Inside a potted wind generator, nine flat coils lie in a ring, 40° apart. Design the conductor that joins one coil to the next of its phase, 120° further round. It carries 11.6 A at full output.

Measure from the axis and the ring's mid-plane. Each coil's outer end is a flat, 9.4 mm wide and 73.8 mm from the axis; its rounded corners reach 74.0 mm. The link leaves the first coil's upper layer, 3.5 mm above mid-plane, and arrives at the other's lower layer, 3.5 mm below. It passes two coils of other phases on the way.

Six of these links share the space, each starting 40° after the last, so up to three run past the same spot and must not touch. The resin round them ends at 78 mm radius and 5.65 mm above and below mid-plane. Nothing moves once potted. We use 18,000 a year.

Copper winding wire of 1.7 mm has 2.27 mm², so 11.6 A means 5.1 A/mm². The 158 mm arc has about 0.0012 ohm and loses only 0.16 W.

The wire is bent in one plane, which needs only a simple bending form, and is then laid in the ring tilted by 3.1°. That tilt takes it from 3.5 mm above mid-plane to 3.5 mm below over its 120°. Since each link starts 40° after the last, they pass at different heights, with over 0.5 mm between the copper of one and the next. Insulation covers all but the two ends.

The arc's middle runs at 75.4 mm radius, which leaves 0.5 mm to the corners of the coils it passes. At each end the wire turns through a 10 mm bend into a straight that lies along the coil's flat for 3.8 mm, where it is soldered.

The part in OpenSCAD (millimetres):

```openscad
// Series link.

$fn = 96;

COILS = 9;
COIL_PITCH = 360 / COILS;
COIL_LEG = 11.7;
EYE_R = 3;
EYE_OUT = 59.1;
WIRE_D = 1.7;
LINK_R = 75.4;
LINK_BEND = 10;
LINK_Z = 3.5;
LINK_SPAN = 3 * COIL_PITCH;
LINK_SLOPE = atan(LINK_Z / LINK_R / sin(LINK_SPAN / 2));
SOLDERED = 0.03;  // each link is soldered along the bared outer turn of one layer, and sinks this far into the coil
BEND_STEPS = 8;
RIM_STEPS = 96;

function polar(r, angle) = [r * cos(angle), r * sin(angle)];

// A stop on the path: its point, and the angle that faces out of the bend there.
function stop(p, angle) = [p.x, p.y, angle];

// Sweeps the round wire through the stops of a flat path.
module bent_wire(path, d = WIRE_D) {
    n = $fn;
    last = len(path) - 1;
    points = [
        for (s = path, j = [0 : n - 1])
            let (p = [s[0], s[1]] + polar(d / 2 * cos(360 * j / n), s[2]))
            [p.x, p.y, d / 2 * sin(360 * j / n)]
    ];
    sides = [
        for (i = [0 : last - 1], j = [0 : n - 1])
            let (k = (j + 1) % n)
            [i * n + j, i * n + k, (i + 1) * n + k, (i + 1) * n + j]
    ];
    caps = [
        [for (j = [n - 1 : -1 : 0]) j],
        [for (j = [0 : n - 1]) last * n + j]
    ];
    polyhedron(points = points, faces = concat(sides, caps), convexity = 4);
}

// Lapped along the back of the coil, round the rim, and lapped on the coil that stands span degrees on.
// It is bent flat, and wider by what its slope takes. The middle of the span lies on +x.
function link_path(span, slope = 0) =
    let (
        back = EYE_OUT + EYE_R + COIL_LEG + WIRE_D / 2 - SOLDERED,
        wider = 1 / cos(slope),
        ends = [
            for (y = [WIRE_D / 2, sqrt(pow(LINK_R, 2) - pow(back, 2))])
                [back * cos(span / 2) + y * sin(span / 2),
                 (y * cos(span / 2) - back * sin(span / 2)) * wider]
        ],
        start = ends[0],
        knee = ends[1],

        // the rim runs through both knees and the middle of the span
        rim_x = (knee * knee - pow(LINK_R, 2)) / (2 * (knee.x - LINK_R)),
        rim = [rim_x, 0],
        rim_r = LINK_R - rim_x,

        // the bend touches the straight lap and the inside of the rim
        along = (knee - start) / norm(knee - start),
        out = [along.y, -along.x],
        q = start - LINK_BEND * out - rim,
        lap = -(q * along) + sqrt(pow(rim_r - LINK_BEND, 2) - q * q + pow(q * along, 2)),
        bend = rim + q + lap * along,
        a0 = atan2(out.y, out.x),
        a1 = atan2(bend.y, bend.x - rim_x),

        near = concat(
            [stop(start, a0)],
            [for (i = [0 : BEND_STEPS])
                let (a = a0 + (a1 - a0) * i / BEND_STEPS)
                stop(bend + polar(LINK_BEND, a), a)]
        ),
        round_rim = [
            for (i = [1 : RIM_STEPS - 1])
                let (a = a1 * (1 - 2 * i / RIM_STEPS))
                stop(rim + polar(rim_r, a), a)
        ],
        far = [for (i = [len(near) - 1 : -1 : 0]) [near[i][0], -near[i][1], -near[i][2]]]
    )
    concat(near, round_rim, far);

module series_link() {
    rotate([0, 0, LINK_SPAN / 2])
        bent_wire(link_path(LINK_SPAN, LINK_SLOPE));
}

series_link();
```
